A swinging heat screen of 0.5 kg on a gas grill stands on this pivot, which must carry it, let it turn and let friction hold it at any angle. Upward from the top face of its 3 mm bearing lug come a 0.8 mm washer and, at 24 mm, the screen's lower edge. There the part is welded into a right-angled fold whose two faces each lie 4 mm from the axis. The lug has a 4.5 mm hole. Below it sit a spring washer, 0.7 mm as fitted, and two M4 nuts, 3.2 and 2 mm high. The pivot gets hot and greasy. Quantity: 3,000 a year.

Three diameters on one axis make this a turned part, from 8 mm stainless 304 bar. The top 12 mm stays at 8 mm, so that it touches both faces of the fold and gives a useful length of weld.

From the screen's edge down to the washer is 24 − 0.8 = 23.2 mm. That stretch is 6 mm in diameter, and its shoulder stands on the washer and carries the screen.

Below it the pin is 4 mm, threaded M4, and turns in the lug's 4.5 mm hole. Washer, lug, spring washer and nuts take 9.7 mm, so a 12 mm length leaves 2.3 mm showing. The nut squeezes the spring washer against the lug, which gives the friction, and the second nut locks the setting as the screen turns. A 0.5 mm chamfer starts the nuts.

CAD program (CadQuery, mm):

```python
"""Lower pin of the heat screen (the wing), drawn upside down: z = 0 is the screen's lower edge, and z points down toward the lug."""

import cadquery as cq

M4 = 4
CASE_Z = 134
WING_Z = 158
KNUCKLE_D = 8
KNUCKLE_H = 12
LOW_PIN_D = 6
LOW_PIN_END = 12
WASHER_T = 0.8
LOW_PIN = WING_Z - CASE_Z - WASHER_T

result = (
    cq.Workplane("XY")
    .workplane(offset=-KNUCKLE_H)
    .circle(KNUCKLE_D / 2)
    .extrude(KNUCKLE_H)
    .faces(">Z")
    .workplane()
    .circle(LOW_PIN_D / 2)
    .extrude(LOW_PIN)
    .faces(">Z")
    .workplane()
    .circle(M4 / 2)
    .extrude(LOW_PIN_END)
    .faces(">Z")
    .chamfer(0.5)
)
```
